To get a drone's parachute out, a spring drives this part down a straight box and the canopy goes ahead of it. If it jams, the aircraft is lost.

The box is 116 x 50 mm inside. The packed canopy fills 115 x 49 mm of it. Heights are from the outside of the aircraft's belly, 0.6 mm below the box's open lower end. The pack's top is at 44.2 mm, and the part must travel 44 mm from there and stop.

Halfway along each long wall is an upright groove, 4.6 mm wide and 2.1 mm deep, with its foot at 3 mm. The spring stands in the middle, 20 mm outside diameter, and pushes with 22 N at first and 7 N at the end.

The lid is at 64 mm. Below it, down to 56 mm, hang a 16.6 mm spigot inside the spring and two cross ribs 12 mm either side of the middle, with screw bosses 5.5 mm across at their ends. Annual quantity: 150.

A plate this long and shallow would tilt and wedge in the box, so guidance decides the shape. Each side has a lug 4 mm wide and 16 mm high in the wall's groove, with 0.3 mm of play a side. The lugs reach up beside the spring, where there is free height. They land on the grooves' feet after 44 mm, with the plate 0.2 mm inside the belly's opening.

The plate is 112 x 49.4 mm. Its ends stand 2 mm off the walls, so the small tilt that the lugs allow can't make them touch.

I print it in PA12, which slides well and makes plate, guides and ribs in one piece. The plate is only 1 mm thick. Two long ribs, up to 7 mm high, carry the spring's push toward the ends, and a ring of the same height keeps the spring centred. Behind each lug a tapered cheek and a stay hold it upright; they narrow upward to pass between the lid's bosses.

CAD program (build123d, mm):

```python
"""Pusher. z runs up from the plate's underside, which rests on the pack at 44.2 mm in the brief's heights."""

from build123d import *

CAN = (116, 50, 64)
DOOR_T = 1.2
PACK = (115, 49, 43)
PUSHER_T = 1
PUSHER_TOP = 63
PUSHER_CLEAR = 2
PUSHER_RIB = 7
GUIDE, GUIDE_PLAY = (4, 1.8, 16), 0.3  # a lug on each side runs in a groove
SPRING_D = 20
HIGH = (Align.CENTER, Align.CENTER, Align.MAX)
PUSHER_Z = DOOR_T + PACK[2]


def both(size):
    return -size / 2, size / 2


length, width, top = CAN[0] - 2 * PUSHER_CLEAR, CAN[1] - 2 * GUIDE_PLAY, PUSHER_TOP - PUSHER_Z
with BuildPart() as pusher:
    with BuildSketch():
        RectangleRounded(length, width, 4)
    extrude(amount=PUSHER_T)
    with BuildSketch():  # the spring's cup
        Circle(SPRING_D / 2 + 1.5)
        Circle(SPRING_D / 2 + 0.5, mode=Mode.SUBTRACT)
    extrude(amount=PUSHER_RIB)
    with BuildSketch(*[Plane.XZ.offset(y) for y in both(SPRING_D + 2)]):  # two ribs along it
        Polygon((-length / 2 + 2, 0), (length / 2 - 2, 0), (length / 2 - 2, 2), (SPRING_D, PUSHER_RIB), (-SPRING_D, PUSHER_RIB), (-length / 2 + 2, 2), align=None)
    extrude(amount=PUSHER_T / 2 + 0.1, both=True)
    with BuildSketch(*[Plane.XZ.offset(y) for y in both(width - PUSHER_T)]):  # a cheek behind each lug
        Polygon((-10, 0), (10, 0), (GUIDE[0], top), (-GUIDE[0], top), align=None)
    extrude(amount=PUSHER_T / 2, both=True)
    with BuildSketch(Plane.YZ):  # and its stay
        for side in (1, -1):
            Polygon(*[(side * y, z) for y, z in [(SPRING_D / 2 + 1, 0), (width / 2, 0), (width / 2, top - 2), (SPRING_D / 2 + 1, PUSHER_RIB - 1)][::side]], align=None)
    extrude(amount=PUSHER_T / 2, both=True)
    with Locations(*[(0, y, top) for y in both(width + GUIDE[1])]):
        Box(GUIDE[0], GUIDE[1] + 2 * GUIDE_PLAY, GUIDE[2], align=HIGH)

result = pusher.part
```
